- Closes the inner side of a tow tractor's rear wheel arch, so that spray and stones from the tyre don't reach the cables behind it.
- Distances across are from the tractor's centreline, heights from the wheel's axis.
- Mudguard: 3 mm steel, a half round of 240 inside radius about the wheel's axis, with straight ends down to 25 below it. Its inner edge lies 385 out.
- Tyre: its inner side is 400 out. Cables: they reach 381.5 out. Ahead of the right wheel five of them, 5 to 11 thick, drop from under the deck to 81 below the axis, and run on forward through a bulkhead 260 ahead of it. Welded parts may be 3 out of place.
- Deck above: underside at 245.
- Brake drum: 180 across, on the wheel's axis, and it crosses the plane of the mudguard's edge. It moves a few millimetres on rubber mounts, and comes up from below when the axle is fitted.
- Wet, salty, hit by gravel. No other load.
- 200 a year, left and right.

The wall has to close the arch yet let a drum through that arrives from below. A flat plate with a slot open at the bottom does both.

It is 3 mm S235, laser-cut and welded to the mudguard's inner edge, then painted with the chassis. The same thickness as the mudguard makes an easy weld, and stands up to gravel.

The outline has a radius of 243, the mudguard's outside, so the plate covers the whole edge and still clears the deck by 2 mm. Its legs end with the mudguard, 25 below the axis. That is too short for the five cables ahead of the right wheel: the last 56 mm of their drop, and their way on to the bulkhead, would lie open to the tyre's stones and spray. A longer leg would hide them only from the side: stones from the tyre's foot could still fly in under it. So the cables' designer is asked for a slit conduit of 25 bore round these five, from under the deck down to the bulkhead, with its slit turned away from the tyre.

The slot is 210 wide with a round top about the wheel's axis. That leaves 15 mm round the 180 drum for its movement on the rubber.

The plate lies between 382 and 385 from the centreline, 15 mm from the tyre. The outermost of the five cables, at 381.5, would be only 0.5 mm from it, and welded parts may be 3 mm out, so the two could rub. The cables' designer is therefore also asked to tie the conduit with its outer side no more than 377 out. That is 5 mm clear of the wall, and still 2 mm if the wall is 3 mm out. The model has neither the conduit nor its ties yet, and the tractor must not be built without them. The plate is flat and symmetrical, so one cut piece serves both sides.

The part in OpenSCAD (millimetres):

```openscad
// Arch wall. It keeps the tyre's spray and stones off the looms under the deck.
//
// Heights here are from the floor; the wheel's axis lies at AXLE_Z.

$fn = 360;

ARCH_R = 240;
ARCH_END_Z = 180;  // the cables that run lower, ahead of the right wheel, need a conduit
MUDGUARD_X = 385;
MUDGUARD_T = 3;
ARCH_SLOT = 210;  // the brake drum rises through the arch's inner wall
TYRE_D = 410;
AXLE_Z = TYRE_D / 2;

eps = 0.01;
r = ARCH_R + MUDGUARD_T;

// Half disc about the axle, with straight sides down to the depth given.
module arch(radius, depth) {
    intersection() {
        circle(radius);
        translate([-radius, 0]) square([2 * radius, radius]);
    }
    translate([-radius, -depth]) square([2 * radius, depth]);
}

module wall() {
    translate([MUDGUARD_X - MUDGUARD_T, 0, AXLE_Z])
        rotate([90, 0, 90])
            linear_extrude(MUDGUARD_T)
                difference() {
                    arch(r, AXLE_Z - ARCH_END_Z);
                    arch(ARCH_SLOT / 2, AXLE_Z - ARCH_END_Z + eps);
                }
}

wall();
```
